- Carries a servo motor's optical encoder, between rear bracket and encoder cover. 6,000 a year, IP55, up to 100 °C.
- Datum: front joint face and axis; x right, y up, seen from the rear.
- Front: an 88 mm spigot, 6 long, and a 3 mm dowel at (-17.5, 46) enter. A brake of 80 mm diameter reaches 14.6 deep, and the 16 mm coupling disc that drives the spindle 23 deep.
- Rear: joint face at 20; the cover's bore is 86 mm, 6.5 deep.
- Spindle: two 8 × 19 × 6 bearings with a 1 mm shim between, rear end at 38.2.
- A 50 mm code disc turns at 41.5 to 42.5.
- Board: 72 mm, front face at 46, three M3 screws on a 62 mm circle at 30°, 150° and 270°. The grating on its detector, 3.2 mm in front of that face, must stay 0.3 mm off the disc.
- Lamp: 5.4 mm flange seated at 33.5, radius 20, at 210°.
- Four M4 cover screws pass through at (43.5, -31) and every quarter turn. Two M3 screws at (23, 44.8) and opposite must hold the encoder while the cover is off.
- Both neighbours have a 41 mm wide ridge on top, 66.7 over the axis.

Boss, posts, ribs and ridge all come out of one die, so it is cast in A380 and only the seats, joints and holes are cut.

A 3 mm web from 23 to 26 mm clears the brake and carries a 26 mm boss for the bearings. Their seat is 19.02 mm, which leaves room for a bond, and ends at a lip. Three posts 20 mm tall carry the board. Ribs tie them to the web, and a lip on each rib centres the board in 72.1 mm.

The optical gap hangs on the 7.8 mm between bearing lip and post tops. The lip is turned in one clamping with the front face and the post tops are then cut from that face, so the chain stays short.

Behind the 88 mm socket the bore starts at 85 mm and tapers, still clearing the brake. An O-ring groove runs round the rear spigot. The two M3 heads sit 12 mm deep, under the cover's flange. The ridge is carried on, hollow.

The part in build123d (millimetres):

```python
"""Encoder housing."""

import functools
import math
from build123d import *

STOCK = 0.5  # left on the castings where they are machined
DRAFT, CORE_DRAFT, POCKET_DRAFT = 0.8, 1.5, 3
LEAD_IN, CAST_R = 0.5, 0.8
DEEP_SLOT_W = 3.9
PITCH = {3: 0.5, 4: 0.7, 5: 0.8}
CLEARANCE = {3: 3.4, 4: 4.5, 5: 5.5}
FLANGE = 100
FLANGE_T = 10
DOWEL_D = 3
DOWEL_PLAY = 0.1
DOWEL_HOLE_DEPTH = 5
HOUSING_DOWEL = (-17.5, 46)
SPIGOT_L, SPIGOT_PLAY = 6, 0.04
HOUSING_SPIGOT_D = 88
COVER_SPIGOT_D = 86
SEAL_GROOVE_DEPTH = 1.2
SEAL_GROOVE_W = 2
SEAL_GROOVE_FROM = 2
SPINDLE_BEARING = (8, 19, 6, 11.5, 15.7)
FRAME_AT, FRAME_L = FLANGE_T, 117
BRACKET_AT = FRAME_AT + FRAME_L
BRACKET_L = 46
HOUSING_L = 20
HOUSING_AT = BRACKET_AT + BRACKET_L
BARREL_D = 102
EAR_FROM = -36
EAR_TO = 20
BRIDGE_HALF, BRIDGE_TOP, BRIDGE_WALL = 20.5, 66.7, 3
BRAKE_SEAT = 17.5
REAR_SLOT_FROM = 44.6
HOUSING_SLOT = 13
HOUSING_ARCS = ((17, 53), (72, 75), (107, 163), (197, 233), (252, 255), (287, 343))
HOUSING_BORE, HOUSING_STEP, HOUSING_RECESS_D, HOUSING_WEB_T = 85, 16, 79, 3
HOUSING_SCREW, HOUSING_SINK_D, HOUSING_SINK = (23, 44.8), 6, 12  # two screws under the cover's flange hold the encoder while the cover is off
COVER_SCREW = (43.5, -31)  # in each ear
CLIP_LAND = 1.4
HUB_CLIP = (16.2, 1.1, 1, 2.3, 3.8, 3.4, 1.7, 3.3)
SPINDLE_CLIP = (7.6, 0.9, 0.8, 1.5, 3.2, 2.4, 1.2, 1.8)
YOKE_AT = BRACKET_AT + BRAKE_SEAT
YOKE_L = 27
POLE_AT = YOKE_AT + YOKE_L
HUB_AT = POLE_AT + 0.5
HUB_L = 13
COUPLING_L = 8
COUPLING_FLOAT = 0.5
TENON_L = 3
TENON_AT = HUB_AT + HUB_L + HUB_CLIP[1] + CLIP_LAND
COUPLING_AT = TENON_AT + COUPLING_FLOAT
SPINDLE_AT = COUPLING_AT + COUPLING_L + COUPLING_FLOAT - TENON_L
CODE_GAP = 0.3
CODE_DISC_T = 1
TRACK_R = 20
TRACK_ANGLE = 210
CODE_FLANGE_T = 1.5
SPINDLE_COLLAR_L = 1.8
SPINDLE_LAND = 0.8
BOND_GAP = 0.02
BEARING_SHIM_T = 1
SPINDLE_BOSS_D, SPINDLE_LIP_HOLE, SPINDLE_LIP_T = 26, 16, 1.2
SPINDLE_BEARING_AT = SPINDLE_AT + TENON_L + SPINDLE_LAND + SPINDLE_CLIP[1]
SPINDLE_SHOULDER_AT = SPINDLE_BEARING_AT + 2 * SPINDLE_BEARING[2] + BEARING_SHIM_T
CODE_DISC_AT = SPINDLE_SHOULDER_AT + SPINDLE_COLLAR_L + CODE_FLANGE_T
DETECTOR_T = 2.2
GRATING_T = 1
BOARD_AT = CODE_DISC_AT + CODE_DISC_T + CODE_GAP + GRATING_T + DETECTOR_T
BOARD_D = 72
BOARD_T = 1.6
BOARD_PLAY = 0.1
POST_PCD = 62
POST_ANGLES = (30, 150, 270)
POST_D = 6.4
POST_RIB_T, POST_RIB_OD = 2.6, 77  # a lip on each post's rib centres the board
LAMP_L = 6.5
LAMP_FLANGE_D = 5.4
LAMP_AT, LAMP_SINK_D, LAMP_SINK, LAMP_BOSS_D, LAMP_SLOT_W, LAMP_SLOT = CODE_DISC_AT - 1.5 - LAMP_L, LAMP_FLANGE_D + 0.1, 3, 9, 4, 8
LOW = (Align.CENTER, Align.CENTER, Align.MIN)


def polar(radius, angle):
    return radius * math.cos(math.radians(angle)), radius * math.sin(math.radians(angle))


def turned(point, angle):
    return polar(math.hypot(*point), math.degrees(math.atan2(point[1], point[0])) + angle)


def circle_of(diameter, angles):
    return [polar(diameter / 2, a) for a in angles]


def lean(length, draft):
    return length * math.tan(math.radians(draft))


def half_section(*points):
    """A section of (radius, z) points, to be revolved about Z; a third number rounds that corner."""
    corners, radii = [p[:2] for p in points], [sum(p[2:]) for p in points]
    with BuildSketch(Plane.XZ) as section:
        with BuildLine():
            if any(radii):
                FilletPolyline(*corners, radius=radii, close=True)
            else:
                Polyline(*corners, close=True)
        make_face()
    return section.sketch


def spigot(diameter, root, way, length=SPIGOT_L):
    """Outline of a spigot from its tip to its root; way is the sign of the direction in which it points."""
    r, tip = (diameter - SPIGOT_PLAY) / 2, root + way * length
    return [(r - LEAD_IN, tip), (r, tip - way * LEAD_IN), (r, root)]


def seal_groove(diameter, root, way):
    """Floor radius and the two flanks of the O-ring groove in that spigot."""
    return (diameter / 2 - SEAL_GROOVE_DEPTH, *sorted(root + way * z for z in (SEAL_GROOVE_FROM, SEAL_GROOVE_FROM + SEAL_GROOVE_W)))


def groove_section(floor, z0, z1, reach=3):
    return half_section((floor, z0), (floor + reach, z0), (floor + reach, z1), (floor, z1))


def tap_drill(d):
    return d - PITCH[d]


@functools.cache
def blind_hole(d, depth, drill_d, run_on):
    """A hole below z = 0, with the run-on and the point of the drill that goes first."""
    core, drilled = drill_d / 2, depth + run_on
    corners = dict.fromkeys([(0, 0), (d / 2, 0), (d / 2, -depth), (core, -depth), (core, -drilled), (0, -drilled - lean(core, 31))])
    with BuildPart() as hole:
        revolve(half_section(*corners), Axis.Z)
    return hole.part


def tapped_hole(d, depth):
    return blind_hole(d, depth, tap_drill(d), 2 * PITCH[d])


def dowel_hole():
    return blind_hole(DOWEL_D + DOWEL_PLAY, DOWEL_HOLE_DEPTH, DOWEL_D + DOWEL_PLAY, 0)


def core_slots(z, inside, width, arcs):
    with BuildSketch(Plane.XY.offset(z)) as slots:
        for start, end in arcs:
            SlotArc(Edge.make_circle(inside + width / 2, start_angle=0, end_angle=end - start), width, rotation=start)
    return slots.sketch


def core(section, depth, draft):
    """The hollow that a core of the die leaves: drafted, with a rounded floor."""
    with BuildPart() as hollow:
        extrude(section, amount=depth, taper=draft)
        fillet(hollow.edges().group_by(Axis.Z)[-1 if depth > 0 else 0], CAST_R)
    return hollow.part


def core_pin(d, depth):
    """The tapered hole that a pin of the die leaves above z = 0."""
    with BuildPart() as pin:
        Cone(d / 2, d / 2 - lean(depth, CORE_DRAFT), depth, align=LOW)
    return pin.part


POST_HOLES = circle_of(POST_PCD, POST_ANGLES)
COVER_HOLES = [turned(COVER_SCREW, a) for a in range(0, 360, 90)]
HOUSING_HOLES = [turned(HOUSING_SCREW, a) for a in (0, 180)]
TRACK = polar(TRACK_R, TRACK_ANGLE)
POST_THREAD = 8


def barrel_outline(z, half_width, bridge=False):
    """The round barrel that the three rear castings share, with four ears that stand like a pinwheel."""
    with BuildSketch(Plane.XY.offset(z)) as outline:
        Circle(BARREL_D / 2)
        Rectangle(2 * half_width, 2 * half_width, mode=Mode.INTERSECT)
        with PolarLocations(0, 4), Locations((0, EAR_FROM)):
            Rectangle(half_width, EAR_TO - EAR_FROM, align=(Align.MIN, Align.MIN))
        if bridge:
            Rectangle(2 * BRIDGE_HALF, BRIDGE_TOP, align=(Align.CENTER, Align.MIN))
        fillet(outline.vertices(), 1.5)
    return outline.sketch


def socket(diameter):
    """Outline of the bore that takes a spigot, from its mouth at z = 0 inward."""
    return [(diameter / 2 + LEAD_IN, 0), (diameter / 2, 2 * LEAD_IN), (diameter / 2, SPIGOT_L + LEAD_IN), (diameter / 2 - 3, SPIGOT_L + LEAD_IN)]


HOUSING_SPIGOT = [*spigot(COVER_SPIGOT_D, HOUSING_L, 1), (BRIDGE_TOP + 4, HOUSING_L)]
HOUSING_GROOVE = seal_groove(COVER_SPIGOT_D, HOUSING_L, 1)
WEB_BACK, POST_TOP, LAMP_SEAT, SPINDLE_LIP = HOUSING_L + SPIGOT_L, BOARD_AT - HOUSING_AT, LAMP_AT - HOUSING_AT, SPINDLE_SHOULDER_AT - HOUSING_AT
WEB_FROM, RIB_TOP, LAMP_BOSS_TOP, SPINDLE_BOSS_TOP = WEB_BACK - HOUSING_WEB_T, POST_TOP + BOARD_T, LAMP_SEAT + LAMP_SINK, SPINDLE_LIP + SPINDLE_LIP_T
SPINDLE_SEAT_R, BOARD_SEAT_R = (SPINDLE_BEARING[1] + BOND_GAP) / 2, (BOARD_D + BOARD_PLAY) / 2
SPINDLE_SEAT = [(SPINDLE_SEAT_R + LEAD_IN, WEB_FROM), (SPINDLE_SEAT_R, WEB_FROM + LEAD_IN), (SPINDLE_SEAT_R, SPINDLE_LIP), (SPINDLE_LIP_HOLE / 2 - 0.5, SPINDLE_LIP)]
BOARD_SEAT = [(BOARD_SEAT_R + LEAD_IN, RIB_TOP), (BOARD_SEAT_R, RIB_TOP - LEAD_IN), (BOARD_SEAT_R, POST_TOP), ((POST_PCD - POST_D) / 2 - 1, POST_TOP)]


@functools.cache
def encoder_housing_casting():
    face, back, posts, ribs, lamp = -STOCK, HOUSING_L + STOCK, POST_TOP + STOCK - WEB_BACK, RIB_TOP - WEB_BACK, LAMP_BOSS_TOP - WEB_BACK
    with BuildPart() as casting:
        extrude(barrel_outline(face, FLANGE / 2, bridge=True), amount=back - face, taper=DRAFT)
        with Locations((0, 0, back)):
            Cone(COVER_SPIGOT_D / 2 + STOCK + lean(SPIGOT_L, CORE_DRAFT), COVER_SPIGOT_D / 2 + STOCK, WEB_BACK - back, align=LOW)
        with Locations((0, 0, WEB_BACK)):
            Cone(SPINDLE_BOSS_D / 2 + lean(SPINDLE_BOSS_TOP - WEB_BACK, CORE_DRAFT), SPINDLE_BOSS_D / 2, SPINDLE_BOSS_TOP - WEB_BACK, align=LOW)
        with BuildSketch(Plane.XY.offset(LAMP_BOSS_TOP)) as boss:  # the lamp's boss is tied to the spindle's by a rib
            with Locations(TRACK):
                Circle(LAMP_BOSS_D / 2)
            Rectangle(TRACK_R, POST_RIB_T, rotation=TRACK_ANGLE, align=(Align.MIN, Align.CENTER))
            fillet(boss.vertices().filter_by(lambda v: math.hypot(v.X, v.Y) > SPINDLE_BOSS_D / 2), CAST_R)
        extrude(amount=-lamp, taper=-CORE_DRAFT)
        with BuildSketch(Plane.XY.offset(LAMP_BOSS_TOP)):  # room for the lamp's legs and leads
            with Locations(polar(TRACK_R + LAMP_BOSS_D / 2, TRACK_ANGLE)):
                SlotCenterToCenter(LAMP_BOSS_D, LAMP_SLOT_W, rotation=TRACK_ANGLE)
        extrude(amount=-LAMP_SLOT, taper=CORE_DRAFT, mode=Mode.SUBTRACT)
        with Locations(*[(x, y, WEB_BACK) for x, y in POST_HOLES]):
            Cone(POST_D / 2 + lean(posts, DRAFT), POST_D / 2, posts, align=LOW)
        with BuildSketch(Plane.XY.offset(RIB_TOP)):
            with PolarLocations(POST_RIB_OD / 2, len(POST_ANGLES), POST_ANGLES[0]):
                RectangleRounded((POST_RIB_OD - POST_PCD) / 2 - 2, POST_RIB_T, CAST_R, align=(Align.MAX, Align.CENTER))
        extrude(amount=-ribs, taper=-DRAFT)
        mouth, bore, recess, seat, hole = HOUSING_SPIGOT_D / 2 - STOCK, HOUSING_BORE / 2, HOUSING_RECESS_D / 2, SPINDLE_BEARING[1] / 2 - STOCK, SPINDLE_LIP_HOLE / 2
        revolve(half_section((0, face), (mouth, face), (mouth - lean(SPIGOT_L, CORE_DRAFT), SPIGOT_L), (bore, SPIGOT_L), (bore - lean(HOUSING_STEP - SPIGOT_L, POCKET_DRAFT), HOUSING_STEP, CAST_R), (recess, HOUSING_STEP),
                             (recess - lean(WEB_FROM - HOUSING_STEP, POCKET_DRAFT), WEB_FROM, CAST_R), (seat, WEB_FROM), (seat - lean(SPINDLE_LIP - WEB_FROM, CORE_DRAFT), SPINDLE_LIP - STOCK),
                             (hole + 0.1, SPINDLE_LIP - STOCK), (hole, SPINDLE_BOSS_TOP), (0, SPINDLE_BOSS_TOP)), Axis.Z, mode=Mode.SUBTRACT)
        with BuildSketch(Plane.XY.offset(back)) as bridge:  # the bridge is hollow
            with Locations((0, BARREL_D / 2 - BRIDGE_WALL)):
                RectangleRounded(2 * (BRIDGE_HALF - BRIDGE_WALL), BRIDGE_TOP - BARREL_D / 2, 2.5, align=(Align.CENTER, Align.MIN))
        add(core(bridge.sketch, BRIDGE_WALL - back, POCKET_DRAFT), mode=Mode.SUBTRACT)
        add(core(core_slots(back, REAR_SLOT_FROM, DEEP_SLOT_W, HOUSING_ARCS), -HOUSING_SLOT, CORE_DRAFT), mode=Mode.SUBTRACT)
        with Locations(*[(x, y, face) for x, y in COVER_HOLES]):
            add(core_pin(CLEARANCE[4] - STOCK, HOUSING_L / 2 + 2), mode=Mode.SUBTRACT)
        with Locations(*[Location((x, y, back), (180, 0, 0)) for x, y in HOUSING_HOLES]):
            add(core_pin(HOUSING_SINK_D - STOCK, HOUSING_SINK), mode=Mode.SUBTRACT)
    return casting.part


far = HOUSING_SPIGOT[-1][0]
with BuildPart() as housing:
    add(encoder_housing_casting())
    revolve(half_section((0, -1), (far, -1), (far, 0), *socket(HOUSING_SPIGOT_D), (0, SPIGOT_L + LEAD_IN)), Axis.Z, mode=Mode.SUBTRACT)
    revolve(half_section(*HOUSING_SPIGOT, (far, WEB_BACK)), Axis.Z, mode=Mode.SUBTRACT)
    revolve(groove_section(*HOUSING_GROOVE), Axis.Z, mode=Mode.SUBTRACT)
    for seat in (SPINDLE_SEAT, BOARD_SEAT):
        revolve(half_section((0, seat[0][1]), *seat, (0, seat[-1][1])), Axis.Z, mode=Mode.SUBTRACT)
    with Locations(*COVER_HOLES):
        Hole(CLEARANCE[4] / 2)
    with Locations(*[(x, y, HOUSING_L) for x, y in HOUSING_HOLES]):
        CounterBoreHole(CLEARANCE[3] / 2, HOUSING_SINK_D / 2, HOUSING_SINK)
    with Locations(Location((*HOUSING_DOWEL, 0), (180, 0, 0))):
        add(dowel_hole(), mode=Mode.SUBTRACT)
    with Locations(*[(x, y, POST_TOP) for x, y in POST_HOLES]):
        add(tapped_hole(3, POST_THREAD), mode=Mode.SUBTRACT)
    with Locations((*TRACK, LAMP_SEAT)):
        Cylinder(LAMP_SINK_D / 2, LAMP_SINK, align=LOW, mode=Mode.SUBTRACT)

result = housing.part
```
